Job: the upper half of the housing at the end of a spraying drone's arm. It carries the motor and, with the lower half, clamps the arm. Datum: the motor's axis at the height of the arm's axis; x points outboard.

The arm is a carbon tube, 30 mm outside and 1 mm thick, ending at x = -45. The motor's 60 mm base sits 9 mm above the datum and has M4 threads on a 32 mm circle, at 45 degrees to the arm. Its leads come down at x = 22 with a 12 x 12 mm plug already fitted, and the depot must change motors without soldering. The lower half has M3 threads at x = -83 and -75, 20.5 mm to each side, and sends up two M3 screws at x = 35, 18.5 mm to each side. A 1 mm gasket lies between the halves outboard of x = -56.

The motor gives 74 N of lift and 2.3 N m of torque. Bolts will be overtightened. 1,200 a year.

The motor needs a flat, stiff seat and the tube a true bore, so both are milled in one piece of 6061-T6. Over the inner dish, 70 mm across, a 2.5 mm roof takes the motor's screws from below.

A slot of 14 x 16 mm at x = 22 lets the motor's plug through nose first, so no lead has to be cut.

The neck runs to x = -90 and holds the tube over 45 mm. Its parting face stands 0.8 mm off the middle, so the bolts can draw it onto the tube. Under the ears, outside the bolts, heels 1.5 mm wide stand only 0.16 mm off. They meet the lower half once the tube is gripped, and extra torque goes into metal instead of the 1 mm carbon wall.

A 3.3 mm hole at x = -63 takes a rivet that keeps the motor from turning on the tube. The two front threads stop 1.5 mm below the top, so no water enters there. Shallow grooves run round the neck.

CAD program (build123d, mm):

```python
"""Pod top. The bolts are tightened to 0.7 N m. Once the tube is gripped, a heel under each ear meets the lower half and takes the rest."""

from functools import cache
from math import cos, radians, sin
from build123d import *

UP = (Align.CENTER, Align.CENTER, Align.MIN)
BOTH = (1, -1)
M3 = 3
M3_CLEAR = 3.4
M4_CLEAR = 4.5
RIVET_HOLE = 3.3
HEEL_GAP = 0.16
TUBE_D = 30
POD_R = 37
POD_TOP = 9
POD_BLEND = 25
NECK_L, NECK_R, NECK_FLAT, NECK_END, NECK_STEP, FLANGE_T = 90, 19.5, 18, -37, -44, 4
SEAT_END = -39
SEAT_END_R = 6
GROOVE_R, GROOVE_W, GROOVE_PITCH, GROOVES, CROSS_GROOVES, STRIP_HALF = 17.5, 2.2, 3.6, 6, 2, 6
GROOVE_XS = [NECK_STEP - 3.5 - GROOVE_PITCH * n for n in range(GROOVES)]
BAY_W, POD_BOLT_XS, POD_BOLT_Y, POD_EAR_X, POD_EAR_Y, POD_RIVET_X = 6.6, (-83, -75), 20.5, -70, 24, -63
BAYS = [(x - BAY_W / 2, x + BAY_W / 2) for x in POD_BOLT_XS]
POD_HEEL_Y = POD_EAR_Y - 1.5  # outside the bolts the halves stop on each other
NOSE_X, NOSE_HALF, NOSE_CUT, NOSE_BEVEL, NOSE_SCREW = 47, 23, 6, 5, (35, 18.5)
NOSE_HOLE_TOP = 7.5
ROOM_R = 35
ROOM_UP = 6.5
WAY_HALF = 9
POD_SLIT = 0.8
PHASE_X = 22
PHASE_SLOT, PHASE_SLOT_R = (14, 16), 3.5  # it passes the motor's plug
MOTOR_BOLT_R = 16


def slanted(angle):
    return Vector(cos(radians(angle)), sin(radians(angle)))


def bar(a, b, d):
    """A round bar from a to b."""
    way = Vector(b) - Vector(a)
    return Solid.make_cylinder(d / 2, way.length, Plane(origin=a, z_dir=way))


def block(xs, ys, zs):
    return Solid.make_box(*(abs(b - a) for a, b in (xs, ys, zs)), Plane((min(xs), min(ys), min(zs))))


POD_BOLTS = [(x, side * POD_BOLT_Y) for x in POD_BOLT_XS for side in BOTH]
NOSE_SCREWS = [(NOSE_SCREW[0], side * NOSE_SCREW[1]) for side in BOTH]
MOTOR_SCREWS = [tuple(slanted(45 + 90 * k) * MOTOR_BOLT_R)[:2] for k in range(4)]


@cache
def pod_outline():
    with BuildSketch() as outline:
        Circle(POD_R)
        Rectangle(NECK_L, 2 * NECK_R, align=(Align.MAX, Align.CENTER))
        fillet([v for v in outline.vertices() if -POD_R < v.X < 0], POD_BLEND)
        Polygon((0, -NOSE_HALF), (NOSE_X - NOSE_CUT, -NOSE_HALF), (NOSE_X, NOSE_CUT - NOSE_HALF),
                (NOSE_X, NOSE_HALF - NOSE_CUT), (NOSE_X - NOSE_CUT, NOSE_HALF), (0, NOSE_HALF), align=None)
        with Locations((-NECK_L, 0)):
            Rectangle(NECK_L + POD_EAR_X, 2 * POD_EAR_Y, align=(Align.MIN, Align.CENTER))
        fillet([v for v in outline.vertices() if abs(abs(v.Y) - NOSE_HALF) < 0.01 and 0 < v.X < POD_R
                or abs(v.X - POD_EAR_X) < 0.01 and abs(v.Y) < NECK_R + 0.01], 4)
        fillet([v for v in outline.vertices() if v.X < -NECK_L + 0.01], 2)
    return outline.sketch


@cache
def pod_room():
    with BuildSketch() as room:
        Circle(ROOM_R)
        with Locations((-POD_R / 2 - 4, 0)):
            RectangleRounded(POD_R + 8, 2 * WAY_HALF, 5.5)
    return room.sketch


def pod_half(height, depth):
    """What both halves share, above the parting: dish, ribbed neck and tube seat."""
    with BuildPart() as neck:
        add(bar((-NECK_L, 0, 0), (NECK_END, 0, 0), 2 * NECK_R))
        for n, (x0, x1) in enumerate([*((x - GROOVE_W / 2, x + GROOVE_W / 2) for x in GROOVE_XS), *BAYS]):
            spans = [(-30, 30)] if n < CROSS_GROOVES else [(side * STRIP_HALF, side * 30) for side in BOTH]
            add([block((x0, x1), ys, (0, 30)) - bar((x0, 0, 0), (x1, 0, 0), 2 * GROOVE_R) for ys in spans], mode=Mode.SUBTRACT)
        add(block((-NECK_L, 0), (-30, 30), (FLANGE_T, NECK_FLAT)), mode=Mode.INTERSECT)
    with BuildPart() as seat:
        add(bar((-NECK_L - 1, 0, 0), (SEAT_END, 0, 0), TUBE_D))
        fillet(seat.edges().group_by(Axis.X)[-1], SEAT_END_R)
    with BuildPart() as half:
        extrude(pod_outline(), amount=height)
        add(block((-NECK_L, NECK_STEP), (-30, 30), (FLANGE_T, 30)), mode=Mode.SUBTRACT)
        add(neck.part)
        add(seat.part, mode=Mode.SUBTRACT)
        extrude(pod_room(), amount=depth, mode=Mode.SUBTRACT)
    return half.part


def phase_slot():
    with BuildSketch() as slot:
        with Locations((PHASE_X, 0)):
            RectangleRounded(*PHASE_SLOT, PHASE_SLOT_R)
    return slot.sketch


with BuildPart() as top:
    add(pod_half(POD_TOP, ROOM_UP))
    split(bisect_by=Plane.XY.offset(POD_SLIT))
    with BuildSketch(Plane.XY.offset(HEEL_GAP)):
        add(pod_outline())
        Rectangle(2 * NECK_L, 2 * POD_HEEL_Y, mode=Mode.SUBTRACT)
        with Locations((NECK_STEP, 0)):
            Rectangle(NECK_L, 2 * POD_R, align=(Align.MAX, Align.CENTER), mode=Mode.INTERSECT)
    extrude(amount=POD_SLIT - HEEL_GAP)
    with BuildSketch(Plane.XZ):
        Polygon((NOSE_X - NOSE_BEVEL, POD_TOP), (NOSE_X, POD_TOP - NOSE_BEVEL), (NOSE_X, POD_TOP), align=None)
    extrude(amount=NOSE_HALF, both=True, mode=Mode.SUBTRACT)
    with BuildSketch():
        add(phase_slot())
        with Locations(*MOTOR_SCREWS):
            Circle(M4_CLEAR / 2)
        with Locations(*POD_BOLTS):
            Circle(M3_CLEAR / 2)
        with Locations((POD_RIVET_X, 0)):
            Circle(RIVET_HOLE / 2)
    extrude(amount=NECK_FLAT, mode=Mode.SUBTRACT)
    with Locations(*NOSE_SCREWS):
        Cylinder(M3 / 2, NOSE_HOLE_TOP, align=UP, mode=Mode.SUBTRACT)

result = top.part
```
